This gear turns the drive axle of a small toy vehicle. An upright spindle carries its mate, and the axes cross at 90°. Measure from the crossing point.

- Mate: acetal bevel pinion, 10 teeth, 1:1, 25° pressure angle, root and tip cones 36° and 52°, teeth from 3.5 to 6.25 mm from this gear's axis.
- Axle: steel, 2.0 mm, with a knurl 0.1 mm proud where the gear sits.
- A drive wheel's inner face lies 7.45 mm along the axle.
- A cover lies 6.6 mm below the axle.
- Torque 11 mN m in use, 31 mN m stalled; 267 rpm.
- Greased once, for life.
- 100,000 a year.

Nylon against the acetal pinion runs more quietly and wears less than acetal on itself, so the gear is injection moulded in PA6. The cavity forms the teeth.

The mate fixes ten teeth on a 45° pitch cone. At stall the tooth force is 31 / 4.9 = 6.3 N at mid-face. To stiffen such small teeth, they run into a solid disc at their heel, 12.2 mm across and 1.2 mm thick. That leaves 0.5 mm over the cover. The back of the disc meets the drive wheel at 7.45 mm, so the wheel backs the gear against the thrust that pushes it out of mesh.

The bore is 1.95 mm, 0.05 under the axle, and the knurl cuts into it to carry the torque without a key. It runs the full 3.95 mm length, with a lead-in at the toothed end.

The part in FreeCAD (millimetres):

```python
"""Crown gear."""

import math
import FreeCAD as App
import Part
from FreeCAD import Vector

ARC = "arc"  # marks the middle point of an arc in an outline
CORE_DRAFT = 0.6
LEAD_IN = 0.3
PRESS = 0.05  # bores that are pressed on a shaft are this much under size; its knurl stands 0.1 proud and cuts in
SHAFT_D = 2
BEVEL_TEETH, BEVEL_PRESSURE, BEVEL_ROOT, BEVEL_TIP, BEVEL_SLACK = 10, 25, 36, 52, 2.4  # degrees; root and tip are cones, the slack is backlash
BEVEL_R, BEVEL_TOE, BEVEL_HEEL, BEVEL_BACK = 6, 3.5, 6.25, 7.45  # the last three from the mate's axis


def loop(outline, z):
    """The outline as a closed wire of lines and arcs."""
    p, n = [Vector(q[0], q[1], z) for q in outline], len(outline)
    edges = []
    for i in range(n):
        if ARC in outline[i]:
            continue
        if ARC in outline[(i + 1) % n]:
            edges.append(Part.Arc(p[i], p[(i + 1) % n], p[(i + 2) % n]).toShape())
        else:
            edges.append(Part.LineSegment(p[i], p[(i + 1) % n]).toShape())
    return Part.Wire(edges)


def bore(d, mouth, floor):
    """A straight hole with a lead-in at its mouth."""
    lead_in = Part.makeCone(d / 2 + LEAD_IN, d / 2, LEAD_IN, Vector(0, 0, mouth))
    return lead_in.fuse(Part.makeCylinder(d / 2, floor - mouth - LEAD_IN, Vector(0, 0, mouth + LEAD_IN)))


def polar(r, degrees):
    return r * math.cos(math.radians(degrees)), r * math.sin(math.radians(degrees))


def bevel_outline(z):
    """The teeth of a mitre gear, cut square at z from its apex; their flanks are spherical involutes."""
    base = math.asin(math.sin(math.pi / 4) * math.cos(math.radians(BEVEL_PRESSURE)))
    unwound = lambda cone: math.acos(math.cos(cone) / math.cos(base)) / math.sin(base) - math.acos(math.tan(base) / math.tan(cone))
    half = lambda cone: 90 / BEVEL_TEETH - BEVEL_SLACK / 4 + math.degrees(unwound(math.pi / 4) - unwound(math.radians(cone)))
    foot = math.degrees(base) + 1
    middle = (foot + BEVEL_TIP) / 2
    flank = [(BEVEL_ROOT, half(foot) + 0.6), (foot, half(foot)), (middle, half(middle), ARC), (BEVEL_TIP, half(BEVEL_TIP))]
    return [(*polar(z * math.tan(math.radians(cone)), 360 * k / BEVEL_TEETH + way * angle), *mark) for k in range(BEVEL_TEETH) for way in (-1, 1)
            for cone, angle, *mark in flank[::-way]]


def bevel_gear():
    """z is the distance from the mate's axis. The teeth run into a disc at their heel."""
    teeth = Part.makeLoft([loop(bevel_outline(z), z) for z in (BEVEL_TOE, BEVEL_HEEL)], True, True)
    height = BEVEL_HEEL - BEVEL_TOE
    blank = Part.makeCone(BEVEL_R - height * math.tan(math.radians(CORE_DRAFT)), BEVEL_R, height, Vector(0, 0, BEVEL_TOE))
    # the seam of the cone lies in a gap between two teeth
    blank = blank.rotated(Vector(0, 0, 0), Vector(0, 0, 1), 180 / BEVEL_TEETH)
    disc = Part.makeCylinder(BEVEL_R + 0.1, BEVEL_BACK - BEVEL_HEEL, Vector(0, 0, BEVEL_HEEL))
    return teeth.common(blank).fuse(disc)


gear = bevel_gear().cut(bore(SHAFT_D - PRESS, BEVEL_TOE, BEVEL_BACK))

result = gear
Part.show(result)
```
